A powered cart stands on pairs of driven wheels. This part is the running surface of one wheel. Datum: middle of the wheel's width, on its axle.

1. The floor lies 95 mm below the axle.
2. It sits on a glass-filled polyamide rim 50 mm wide. The rim's diameter falls from 143 to 141.8 mm across the width, from moulding draft.
3. The twin wheel beside it stands 2 mm away, and so does a fixed wall or leg on the other side.
4. A pair carries 480 kg and drives with 28.5 N m. On uneven floors one wheel may do all of that.
5. It crosses door sills, is towed at 10 km/h, and turns on the spot on smooth indoor floors.
6. It must not creep on its rim. 1,200 are needed a year.

Sills ask for thickness and a smooth floor for grip, so the tread is natural rubber, nearly 24 mm thick at its middle. It is cured onto the finished rim in a shut mould. Natural rubber hardly sticks to bare polyamide, so the rim is first roughened, degreased and coated with a bonding agent made for the two. The rubber takes up the rim's taper by itself, and no fitting step follows.

The bond alone holds it. If one wheel takes the whole 28.5 N m, the rim sees 400 N over some 22,000 mm², or 0.02 MPa. Keys or grooves aren't needed.

The running face is crowned: 190 mm across at its middle, with the arc ending at 178 mm at the sides. A light load then stands on a narrow strip, which scrubs less when the cart turns on the spot. The corners are rounded by 8 mm, which gives the pressed rubber somewhere to go before it reaches the neighbour 2 mm away.

The part in FreeCAD (millimetres):

```python
"""Drive tread."""

import FreeCAD as App
import Part
from FreeCAD import Vector
from math import atan2, cos, pi, radians, sin, sqrt, tan

DRIVE_D = 190
DRIVE_W = 50
DRIVE_RIM = 143
MOULD_DRAFT = 0.7
MOULD_LEAN = tan(radians(MOULD_DRAFT))
RIM_TAPER = DRIVE_W * MOULD_LEAN
inside = [(DRIVE_RIM / 2, -DRIVE_W / 2), (DRIVE_RIM / 2 - RIM_TAPER, DRIVE_W / 2)]
diameter = DRIVE_D
width = DRIVE_W

half, shoulder = width / 2, diameter / 2 - 6

# Crown arc through both shoulders and the full diameter
rise = diameter / 2 - shoulder
crown_r = (half**2 + rise**2) / (2 * rise)
crown_x = diameter / 2 - crown_r

# Shoulder fillets, tangent to the side faces and the crown
fillet_r = 8
fillet_z = half - fillet_r
fillet_x = crown_x + sqrt((crown_r - fillet_r) ** 2 - fillet_z**2)
angle = atan2(fillet_z, fillet_x - crown_x)
middle = (angle + pi / 2) / 2

tangent_x = crown_x + crown_r * cos(angle)
tangent_z = crown_r * sin(angle)
middle_x = fillet_x + fillet_r * cos(middle)
middle_z = fillet_z + fillet_r * sin(middle)

bottom = Vector(fillet_x, 0, -half)
inner_bottom, inner_top = [Vector(x, 0, z) for x, z in inside]
top = Vector(fillet_x, 0, half)
crown_top = Vector(tangent_x, 0, tangent_z)
crown_bottom = Vector(tangent_x, 0, -tangent_z)

profile = Part.Wire([
    Part.LineSegment(bottom, inner_bottom).toShape(),
    Part.LineSegment(inner_bottom, inner_top).toShape(),
    Part.LineSegment(inner_top, top).toShape(),
    Part.Arc(top, Vector(middle_x, 0, middle_z), crown_top).toShape(),
    Part.Arc(crown_top, Vector(diameter / 2, 0, 0), crown_bottom).toShape(),
    Part.Arc(crown_bottom, Vector(middle_x, 0, -middle_z), bottom).toShape(),
])

result = Part.Face(profile).revolve(Vector(0, 0, 0), Vector(0, 0, 1), 360)
Part.show(result)
```
